Design the motor-side guard of a bench grinder's right wheel, which also carries the work rest. Measure from the wheel's axis and from the motor's neck face. The neck offers a pilot 31.7 mm across and 1.5 high, and three M5 threads on a 50 mm circle, one of them straight in front of the axis. The wheel, 200 mm across, stands 17 to 37 mm out. A steel band, 223 mm across outside, is welded on 8 mm out, and three M5 cover bolts pass at 106 mm radius, at 76.5°, 196.5° and 316.5° from the front upward. The rest's table lies 19 mm below the axis. Its M6 bolt, with a 6.4 mm square neck, runs level, 33 mm below the axis, from 86 to 121 mm in front. The table may carry 100 N as far as 54 mm out. At most 65° of rim may be open above the axis. Volume is 50,000 a year.

One sheet does both jobs: a disc beside the wheel and an arm reaching forward for the rest. It is 1.5 mm S355, blanked, drawn, trimmed and, once the band is welded on, powder coated. Holes are pierced after the draw, so that they stay in place.

A shallow cone, 6.5 mm deep, reaches back to the neck and stiffens the middle. Its 32 mm hole centres on the pilot, so the screws only clamp. A drawn rim, 8.5 mm deep, runs round the edge and along the arm. On top of the arm it forms a ledge, from 70 to 131 mm in front, and the table lies on this ledge instead of hanging on its bolt. The slot runs from 82 to 125 mm and is 7 mm wide, so the 6.4 mm neck slides but cannot turn. A 30 mm radius leads the arm's lower edge into the disc. The opening ends 60.5° above the axis.

CAD program (FreeCAD, mm):

```python
"""Right guard.

The origin is on the wheel's axis, in the disc's motor-side face, 6.5 mm out from the neck face.
X runs to the front and Z outward. Y runs upward until the last line mirrors the part; in the result it runs downward.
"""

from math import cos, hypot, radians, sin, tan
import FreeCAD as App
import Part
from FreeCAD import Vector

CLEAR_M5 = 5.5
SHELL_L = 78
BELL_L = 71.5
NECK_PCD = 50
PILOT_D = 31.7
GUARD_X = 117
GUARD_R = 116
RIM_H = 8.5
RIM_ROUND = 4.5
GUARD_T = 1.5
GUARD_HOLE = PILOT_D + 0.3
MOUTH_TILT, MOUTH_ANGLE, MOUTH_EDGE = 16.5, 44, 52
CONE_R, CONE_H = (33, 46), GUARD_X - SHELL_L / 2 - BELL_L
BOLT_R, BOLT_ANGLES = 106, (60, 180, 300)  # from the middle of the opening
ARM_TOP, ARM_H, ARM_END, ARM_ROOT, LIP_START = -19, 28, 131, 30, 70
ARM_SLOT, ARM_SLOT_W, ARM_SLOT_ROUND = (82, 125), 7, 1  # the slot's two ends, its width and its corner radius
CLAMP_Z = ARM_TOP - ARM_H / 2


def tan_deg(angle):
    return tan(radians(angle))


def polar(radius, angle):
    return radius * cos(radians(angle)), radius * sin(radians(angle))


NECK_SCREWS = [polar(NECK_PCD / 2, a) for a in (0, 120, 240)]
GUARD_BOLTS = [polar(BOLT_R, MOUTH_TILT + a) for a in BOLT_ANGLES]


def upright_edges(shape):
    return [e for e in shape.Edges if abs(e.tangentAt(e.FirstParameter).z) > 0.99]


def upright_edge_near(shape, x, y):
    return min(
        upright_edges(shape),
        key=lambda e: hypot(e.CenterOfMass.x - x, e.CenterOfMass.y - y),
    )


def tray(plan, radii, depth):
    """The outside of a drawn guard side: a rim round its plan and a cone at its middle."""
    cone = Part.makeCone(*radii, depth, Vector(0, 0, -depth))
    rim = [e for e in plan.Edges if e.BoundBox.ZMax < 0.1]
    form = plan.makeFillet(RIM_ROUND, rim).fuse(cone)
    rings = [
        e for e in form.Edges
        if isinstance(e.Curve, Part.Circle) and e.isClosed() and e.Curve.Radius < MOUTH_EDGE
    ]
    return form.makeFillet(5, rings)


def drawn(form, thickness):
    solid = form.Solids[0]
    top = max(solid.Faces, key=lambda f: f.CenterOfMass.z)
    return solid.makeThickness([top], -thickness, 1e-4, True)


def mouth():
    """The opening of a guard, toward +X."""
    near, far = MOUTH_EDGE * tan_deg(MOUTH_ANGLE), 2 * GUARD_R * tan_deg(MOUTH_ANGLE)
    corners = [(MOUTH_EDGE, -near), (2 * GUARD_R, -far), (2 * GUARD_R, far), (MOUTH_EDGE, near)]
    outline = Part.makePolygon([Vector(x, y, -2 * RIM_H) for x, y in corners + corners[:1]])
    wedge = Part.Face(outline).extrude(Vector(0, 0, 4 * RIM_H))
    return wedge.makeFillet(10, [e for e in upright_edges(wedge) if e.CenterOfMass.x < GUARD_R])


def block_below(x, y, length, width):
    """A tall block that runs from its corner (x, y) toward +X and -Y."""
    return Part.makeBox(length, width, 6 * RIM_H, Vector(x, y - width, -3 * RIM_H))


def guard_plan():
    # the rim along the opening is trimmed off after drawing
    gap = (
        mouth()
        .translated(Vector(7, 0, 0))
        .rotated(Vector(0, 0, 0), Vector(0, 0, 1), MOUTH_TILT)
        .cut(block_below(0, ARM_TOP, 3 * GUARD_R, 2 * GUARD_R))
    )
    arm = Part.makeBox(ARM_END + 8, ARM_H, RIM_H + 3, Vector(0, ARM_TOP - ARM_H, 0))
    plan = Part.makeCylinder(GUARD_R, RIM_H + 3).cut(gap).fuse(arm).removeSplitter()
    tips = [
        (ARM_END + 8, ARM_TOP),
        (ARM_END + 8, ARM_TOP - ARM_H),
        polar(GUARD_R, MOUTH_TILT + MOUTH_ANGLE),
    ]
    plan = plan.makeFillet(6, [upright_edge_near(plan, x, y) for x, y in tips])
    root = upright_edge_near(plan, GUARD_R, ARM_TOP - ARM_H)
    plan = plan.makeFillet(ARM_ROOT, [root])
    inner = upright_edge_near(plan, MOUTH_EDGE, ARM_TOP)
    return plan.makeFillet(3, [inner])


def guard_form():
    return tray(guard_plan(), CONE_R, CONE_H)


def guard_opening():
    return (
        mouth()
        .rotated(Vector(0, 0, 0), Vector(0, 0, 1), MOUTH_TILT)
        .cut(block_below(0, ARM_TOP - 5, 3 * GUARD_R, 2 * GUARD_R))
        .cut(block_below(LIP_START, ARM_TOP + 1, ARM_END - LIP_START, ARM_H))
    )


def make_left_guard():
    envelope = Part.makeBox(
        3 * GUARD_R, 3 * GUARD_R, 2 * RIM_H,
        Vector(ARM_END - 3 * GUARD_R, -1.5 * GUARD_R, -RIM_H),
    )
    holes = [Part.makeCylinder(GUARD_HOLE / 2, 2 * RIM_H, Vector(0, 0, -RIM_H))]
    for x, y in GUARD_BOLTS + NECK_SCREWS:
        holes.append(Part.makeCylinder(CLEAR_M5 / 2, 2 * RIM_H, Vector(x, y, -RIM_H)))
    slot = Part.makeBox(
        ARM_SLOT[1] - ARM_SLOT[0], ARM_SLOT_W, 2 * RIM_H,
        Vector(ARM_SLOT[0], CLAMP_Z - ARM_SLOT_W / 2, -RIM_H),
    )
    slot = slot.makeFillet(ARM_SLOT_ROUND, upright_edges(slot))
    return (
        drawn(guard_form(), GUARD_T)
        .common(envelope)
        .cut(guard_opening())
        .cut(holes)
        .cut(slot)
    )


result = make_left_guard().mirror(Vector(0, 0, 0), Vector(0, 1, 0))
Part.show(result)
```
